Please design the end cover of a scroll pump; it guides cooling air over the finned head and keeps fingers out. This pump needs 500 a year, and our larger lines can share any tool it takes. Datum: the pump's axis, z from the motor flange, y up.

The head is 214 mm across with fins up to z 128. Three M8 threads end there, on a 176 mm circle at 30°, 150° and 270°. Your part carries a 92 x 92 x 25 fan, screw holes 82.5 mm apart, that blows onto the fins. At z 115 a KF16 exhaust, 30 mm across, sticks out on the +x side; on the other, 13 mm below the axis, a plug needs a 12 mm socket. Both are screwed in from outside, once the cover is on. Above y 95 keep a space 70 mm wide free up to z 70, for the inlet clamp. The head gets hot and mains leads are near.

A shared tool makes moulding sensible, and one moulding can be cover, duct and guard. PC-ABS V0 stands the warmth and doesn't feed a flame. The wall is 3 mm, with draft along the axis.

Air enters through 72 holes of 6 mm, too small for a finger. A duct behind them meets the fan, so it can't draw its own warm air again. The air then crosses the fins and leaves at the open rim, which stands about 8 mm clear of the round head. The holes add up to only 20 cm², so the flow has to be tested. Where the hole pattern crosses the duct's wall, the holes are blind.

The fan screws into four bosses with 2.8 mm pilot holes. Three tapered wells bring the M8 bolts down to the head; their 11.2 mm holes take steel sleeves, so the plastic isn't crushed.

Side holes of 32 and 20 mm serve the exhaust and the plug, each with its own slide in the tool. A notch in the rim clears the clamp.

CAD program (CadQuery, mm):

```python
"""Cowling."""

import math

import cadquery as cq

FAN_T = 25
FAN_PITCH = 82.5
FIN_TOP = 128
PASSAGE_Z = 115
SIDE_FLAT = 104
SHELL = 3
SKIRT_W = 122
COWL_RIM, COWL_STEP, COWL_FACE, COWL_TIP, COWL_FAN_Z = 60, 140, 168, 186, 134
BALLAST_HOLE = 20
EXHAUST_HOLE = 32
SLEEVE_D = 11
PILOT = 2.8


def radial(angle, r, z):
    return cq.Location((0, 0, 0), (0, 0, 1), angle) * cq.Location((r, 0, z), (0, 1, 0), 90)


def around(d, count, start=0):
    angles = [math.radians(start + 360 / count * k) for k in range(count)]
    return [(d / 2 * math.cos(a), d / 2 * math.sin(a)) for a in angles]


COWL_BOLTS = around(176, 3, 30)
EXHAUST, BALLAST = radial(0, SIDE_FLAT, PASSAGE_Z), radial(180, SIDE_FLAT, PASSAGE_Z) * cq.Location((0, 13, 0))


def rods(points, d, z0, z1):
    return cq.Workplane("XY", origin=(0, 0, z0)).pushPoints(points).circle(d / 2).extrude(z1 - z0)


def cones(points, r0, r1, z, height):
    cone = cq.Solid.makeCone(r0, r1, height)
    return cq.Workplane("XY", origin=(0, 0, z)).pushPoints(points).eachpoint(lambda loc: cone.moved(loc), True)


def rounded_block(origin, width, depth, r, height, taper):
    """A rounded rectangle drawn up or down, its sides leaning in by the taper."""
    lean = abs(height) * math.tan(math.radians(taper))
    start = cq.Sketch().rect(width, depth).vertices().fillet(r)
    end = cq.Sketch().rect(width - 2 * lean, depth - 2 * lean).vertices().fillet(r - lean)
    return cq.Workplane("XY", origin=origin).placeSketch(start, end.moved(cq.Location((0, 0, height)))).loft()


def cowl_body(inset):
    """The cowling's outside, or with an inset the room in it."""
    # the section reaches past the axis by the inset, so that its offset ends on the axis
    points = [(-inset, 0), (119.5, 0), (116, COWL_STEP), (103, COWL_STEP), (101, COWL_FACE), (80, COWL_FACE), (77, COWL_FACE - 10),
              (69, COWL_FACE - 10), (56, COWL_FACE + 6), (25, COWL_TIP), (-inset, COWL_TIP)]
    section = cq.Wire.makePolygon([cq.Vector(x, 0, z) for x, z in points], close=True)
    section = section.fillet2D(4, [v for v in section.Vertices() if v.X > 1e-6 and v.Z > 1e-6])
    if inset:
        section = section.offset2D(-inset)[0]
    body = cq.Workplane("XZ").add(section).toPending().revolve(360, (0, 0, 0), (0, 1, 0))

    chin = rounded_block((0, -85, 115 - inset), SKIRT_W - 2 * inset, 50 - 2 * inset, 5 - inset, -60, -1.5)
    above_rim = cq.Workplane("XY", origin=(0, 0, COWL_RIM)).box(300, 300, 200, centered=(True, True, False))
    body = body.union(chin).intersect(above_rim)

    # shallow channel from the ballast hole
    width = BALLAST_HOLE + 1 + inset
    flare = 2 * 10 * math.tan(math.radians(20))
    channel = (
        cq.Workplane(cq.Plane(BALLAST * cq.Location((0, 0, 9 - inset), (0, 1, 0), -1.5)))
        .center(-20, 0)
        .slot2D(40 + width, width)
        .workplane(offset=10)
        .slot2D(40 + width + flare, width + flare)
        .loft()
    )
    wells = cones(COWL_BOLTS, 7.5 + inset, 9 + inset, FIN_TOP + SHELL - inset, 50)  # bolt wells
    return body.cut(channel).cut(wells)


def cowl_notch():  # room for the inlet clamp
    return cq.Workplane("XY", origin=(0, 110, COWL_RIM)).rect(78, 30).extrude(12, taper=3)


cowling = cowl_body(0).cut(cowl_body(SHELL))
under_skin = cowl_body(1)

# a duct and bosses for the fan, so that it draws only through the holes
fan_top = COWL_FAN_Z + FAN_T
fan_holes = [(i * FAN_PITCH / 2, j * FAN_PITCH / 2) for i in (-1, 1) for j in (-1, 1)]
duct = (
    rounded_block((0, 0, fan_top), 94, 94, 94 / 2 - 40, 20, -0.6)
    .cut(rounded_block((0, 0, fan_top), 90, 90, 90 / 2 - 40, 20, 0.6))
    .union(cones(fan_holes, 4.2, 4.6, fan_top, 20))
    .cut(rods(fan_holes, PILOT, fan_top, fan_top + 8))
    .intersect(under_skin)
)
cowling = cowling.union(duct)

outer = around(96, 36, -20)
through = around(64, 26, 5) + around(80, 30, 5) + [p for k, p in enumerate(outer) if k % 9 > 4]
cowling = cowling.cut(rods(through, 6, COWL_FACE, COWL_TIP))
# the holes over the duct's walls are blind
blind = [p for k, p in enumerate(outer) if k % 9 <= 4]
cowling = cowling.cut(rods(blind, 6, COWL_FACE, COWL_TIP).cut(under_skin))

cowling = cowling.cut(rods(COWL_BOLTS, SLEEVE_D + 0.2, FIN_TOP, FIN_TOP + SHELL))
groove = cq.Workplane("XY", origin=(0, 0, COWL_TIP - 0.6)).circle(46 / 2).circle(43 / 2).extrude(0.6)
cowling = cowling.cut(groove).cut(cowl_notch())
cowling = cowling.cut(cq.Workplane(cq.Plane(BALLAST)).circle(BALLAST_HOLE / 2).extrude(20))
cowling = cowling.cut(cq.Workplane(cq.Plane(EXHAUST)).circle(EXHAUST_HOLE / 2).extrude(20))

result = cowling
```
